This housing links a robot's tilting axis A5 to its vertical tool axis A6 and encloses A6's oiled gears. Origin on A5; x toward A6, y toward A5's motor, z up; mm. Bolt circles straddle x.

- A5 reducer: face y −6, facing −y; Ø190, twelve M10 on Ø166. Its motor, Ø136 over corners, passes through.
- A6 reducer: x 295, face z −192, facing down; Ø218, twelve M10 on Ø242.
- A6 motor: (295, 130, −86), upright; pilot Ø95, four M8 on Ø115.
- Gears: wheel Ø192 on A6, pinion Ø76 under the motor, z −135 to −119.
- Seal Ø88 × 8 on A6, top z −87. It runs on the wrist tube, Ø68, which turns with the tool and rises through the roof to z −85.
- Threads at z −86: M10 (245, −70), M6 (320, −75).
- Zeroing cartridge: M8 at (0, 22, −111), facing +y.
- Two M18 oil plugs.
- Load: 180 kg at (295, 0, −250); peaks 2.85 kNm on A5, 1 kNm on A6.
- 200 yearly.

The housing hangs at the arm's far end, so it is aluminium. A closed gear room with two reducer seats at right angles suits a cored sand casting in A356-T6, milled from four sides.

A flat cheek carries A5. Its 142 mm hole lets the motor through to the reducer. A hollow neck widens from there into the round gear room.

The room's side wall is 23 mm thick, because the M10 holes at 121 mm radius must stay between the core at 112 and the outside at 135. The neck's core ends 10 mm above those holes, so none opens into the oil. For the same reason, cast posts inside the roof surround the motor, clamp and M6 threads.

The motor pad, the seal's boss and all small bosses on the roof end at z −86, so one facing cut serves them. The pocket for the pinion is 84 mm across, 4 mm clear of its teeth all round.

CAD program (CadQuery, mm):

```python
"""Swing housing."""

import math
import cadquery as cq

A6_X, FLANGE_DROP = 295, 250
GAUGE_L = 34
# bolts are given as circle, count, thread
RV5 = dict(output=190, case=(222, 12, 10), carrier=(166, 12, 10))
RV6 = dict(body=218, z1=38, case=(242, 12, 10), bore=68)
WRIST_MOTOR = dict(pilot=95, bolts=(115, 4, 8))
STAGE6 = dict(module=2, pinion=36, wheel=94)
WASHER_SEAT = (22, 2)  # spot face for a carrier screw's hardened washer, across and deep
PILOT = 4  # depth of the recess that centres a carrier
CLEARANCE = {10: 11}
A5_Y = -6
SWING_R, SWING_TOP, A6_MOTOR_Z, CHEEK_Y = 135, -95, -86, 22
A6_PAD, A6_PAD_H = 118, 70
A6_CORE_D = 74  # the cored hole round the wrist tube
FLANGE_T = 20
A6_Z = FLANGE_T - FLANGE_DROP


def pos(x, y, z=0):
    return cq.Location((x, y, z))


def facing(point, way):
    """A place on a face, with z along the face's outward normal."""
    return cq.Location(point, {"-z": (180, 0, 0), "+y": (-90, 0, 0), "-y": (90, 0, 0)}[way])


def polar(r, degrees):
    return r * math.cos(math.radians(degrees)), r * math.sin(math.radians(degrees))


def ring(place, bolts):
    circle, count, thread = bolts
    return [place * pos(*polar(circle / 2, (k + 0.5) * 360 / count)) for k in range(count)]


def down(z=0):
    return facing((0, 0, z), "-z")


def tapped(places, thread, depth, through=False):
    return dict(places=places, d=thread, depth=depth, through=through)


def passing(places, thread, depth):
    return dict(places=places, d=CLEARANCE[thread], depth=depth, through=True)


def sunk(places, d, depth):
    return dict(places=places, d=d, depth=depth, through=False)


def behind(holes):
    """The far ends of through holes, facing the other way."""
    return [p * down(-holes["depth"]) for p in holes["places"]]


def centres(stage):
    return stage["module"] * (stage["pinion"] + stage["wheel"]) / 2


A5_ON_SWING = facing((0, A5_Y, 0), "-y")
A6_ON_SWING = pos(A6_X, 0, A6_Z)
A6_MOTOR = pos(A6_X, centres(STAGE6), A6_MOTOR_Z)
SEAL_W, SEAL_T = 10, 8  # section of the lip seals on the cable tubes, whose open sides face the oil
SWING_HOLES = dict(
    carrier=passing(ring(A5_ON_SWING, RV5["carrier"]), 10, CHEEK_Y - A5_Y),
    case=tapped(ring(A6_ON_SWING * down(RV6["z1"]), RV6["case"]), 10, 28),
    motor=tapped(ring(A6_MOTOR, WRIST_MOTOR["bolts"]), 8, 16),
    oil=tapped([pos(A6_X + x, y, A6_MOTOR_Z) for x, y in ((72, -30), (-72, 48))], 18, 22, True),
    clip=tapped([pos(A6_X - 50, -70, A6_MOTOR_Z)], 10, 17),
    union=tapped([pos(A6_X + 25, -75, A6_MOTOR_Z)], 6, 17),
    gauge=tapped([facing((0, CHEEK_Y, -RV5["case"][0] / 2), "+y")], 8, GAUGE_L - 2, True))
WASHER_SEATS = sunk(behind(SWING_HOLES["carrier"]), *WASHER_SEAT)


def belt(circles):
    """The wire of a belt laid anticlockwise round circles (u, v, r)."""
    wheels = [(cq.Vector(u, v, 0), r) for u, v, r in circles]
    pairs = list(zip(wheels, wheels[1:] + wheels[:1]))
    normals = [math.degrees(math.atan2((b - a).y, (b - a).x) - math.acos((ra - rb) / (b - a).Length)) for (a, ra), (b, rb) in pairs]
    edges = []
    for k, ((a, ra), (b, rb)) in enumerate(pairs):
        start, end = normals[k - 1], normals[k]
        turn = (end - start) % 360
        edges.append(cq.Edge.makeThreePointArc(*(a + cq.Vector(*polar(ra, t), 0) for t in (start, start + turn / 2, end))))
        edges.append(cq.Edge.makeLine(a + cq.Vector(*polar(ra, end), 0), b + cq.Vector(*polar(rb, end), 0)))
    return cq.Wire.assembleEdges(edges)


def rounded(points, radius):
    """An anticlockwise convex polygon with all its corners rounded."""
    points, circles = [cq.Vector(*p, 0) for p in points], []
    for a, b, c in zip(points[-1:] + points, points, points[1:] + points[:1]):
        u, v = (a - b).normalized(), (c - b).normalized()
        centre = b + (u + v) * (radius / abs(v.cross(u).z))
        circles.append((centre.x, centre.y, radius))
    return belt(circles)


def slab(x0, x1, y0, y1, radius=5):
    return rounded([(x0, y0), (x1, y0), (x1, y1), (x0, y1)], radius)


def on_plane(name, origin, wire):
    return wire.moved(cq.Location(cq.Plane.named(name, origin)))


def at(places, solid):
    """Copies of a solid at the places."""
    return cq.Workplane("XY").newObject([solid.moved(p) for p in places])


def turned(profile, place):
    """Revolves (r, z) points about the z axis of a place."""
    return at([place], cq.Workplane("XZ").polyline(profile).close().revolve(360, (0, 0, 0), (0, 1, 0)).val())


def disc(d, z0, z1, places):
    return at(places, cq.Solid.makeCylinder(d / 2, z1 - z0, cq.Vector(0, 0, z0)))


def bosses(places, d, height):
    """Cast bosses with their tops at the places, 8 degrees of draft."""
    return at(places, cq.Solid.makeCone(d / 2 + 0.14 * height, d / 2, height, cq.Vector(0, 0, -height)))


def seat(place, d, depth):
    """A fitting bore with a lead-in."""
    return turned([(0, 0), (d / 2 + 0.8, 0), (d / 2, -0.8), (d / 2, -depth), (0, -depth)], place)


SWING_ROWS = [(-10, 112, 62, 40), (0, 116, 66, 44), (CHEEK_Y, 112, 62, 40)]  # y, radii at the hub, the heel and the toe
NECK_ROWS = [(60, -8, 18, -160, -120), (130, -24, 44, -178, -102), (215, -70, 84, -184, -102), (290, -104, 108, -184, -104)]
NECK_FLOOR = A6_Z + RV6["z1"] + SWING_HOLES["case"]["depth"] + 10  # the oil room stays 10 above the reducer's blind screw holes

cheek = cq.Solid.makeLoft(
    [on_plane("XZ", (0, y, 0), belt([(0, 0, hub), (40, -118, heel), (215, -141, toe)])) for y, hub, heel, toe in SWING_ROWS], True)
neck = cq.Solid.makeLoft(
    [on_plane("YZ", (x, 0, 0), rounded([(y0, z0 - y0 / 12), (0, z0), (y1, z0 + y1 / 12), (y1, z1 - y1 / 12), (0, z1), (y0, z1 + y0 / 12)], 7))
     for x, y0, y1, z0, z1 in NECK_ROWS])
top = SWING_TOP - A6_Z
motor_pad = (
    cq.Workplane("XY", origin=(A6_X, centres(STAGE6), A6_MOTOR_Z - A6_PAD_H))
    .box(A6_PAD, A6_PAD, A6_PAD_H, centered=(True, True, False))
    .edges("|Z").fillet(24)
)
swing_skin = (
    cq.Workplane(obj=cheek)
    .union(cq.Workplane(obj=neck))
    .union(turned([(0, RV6["z1"]), (SWING_R, RV6["z1"]), (SWING_R, top - 26), (SWING_R - 5, top - 12), (SWING_R - 18, top - 3), (0, top + 1)], A6_ON_SWING))
    .union(motor_pad)
    .union(bosses([pos(A6_X, 0, A6_MOTOR_Z)], 106, 14))
    .union(bosses([p for name in ("oil", "clip", "union") for p in SWING_HOLES[name]["places"]], 30, 14))
)

r, roof = RV6["body"] / 2, SWING_TOP - 13 - A6_Z
oil_room = cq.Solid.makeLoft(
    [on_plane("YZ", (x, 0, 0), slab(y0, y1, NECK_FLOOR, -118, 7)) for x, y0, y1 in ((106, -2, 18), (215, -54, 68))])
swing_core = (
    turned([(0, -20), (r - 4, -20), (r - 4, RV6["z1"] + 14), (r + 3, RV6["z1"] + 14), (r + 3, roof - 8), (r - 5, roof), (A6_CORE_D / 2, roof), (A6_CORE_D / 2, roof + 60), (0, roof + 60)], A6_ON_SWING)
    .union(disc(84, -60, 38, [A6_MOTOR]))
    .union(cq.Workplane(obj=oil_room))
    .cut(disc(22, -27, 0, [p for name in ("motor", "clip", "union") for p in SWING_HOLES[name]["places"]]))
)

swing = (
    swing_skin
    .cut(swing_core)
    .cut(disc(142, -40, 10, [A5_ON_SWING]))
    .cut(seat(A5_ON_SWING * pos(0, 0, PILOT), RV5["output"], PILOT))
    .cut(seat(A6_ON_SWING * down(RV6["z1"]), RV6["body"], 16))
    .cut(seat(A6_MOTOR, WRIST_MOTOR["pilot"], 5))
    .cut(seat(pos(A6_X, 0, A6_MOTOR_Z), RV6["bore"] + 2 * SEAL_W, SEAL_T + 1))
)
for holes in [*SWING_HOLES.values(), WASHER_SEATS]:
    swing = swing.cut(disc(holes["d"], -(holes["depth"] + 2 * holes["through"]), 0, holes["places"]))

result = swing
```
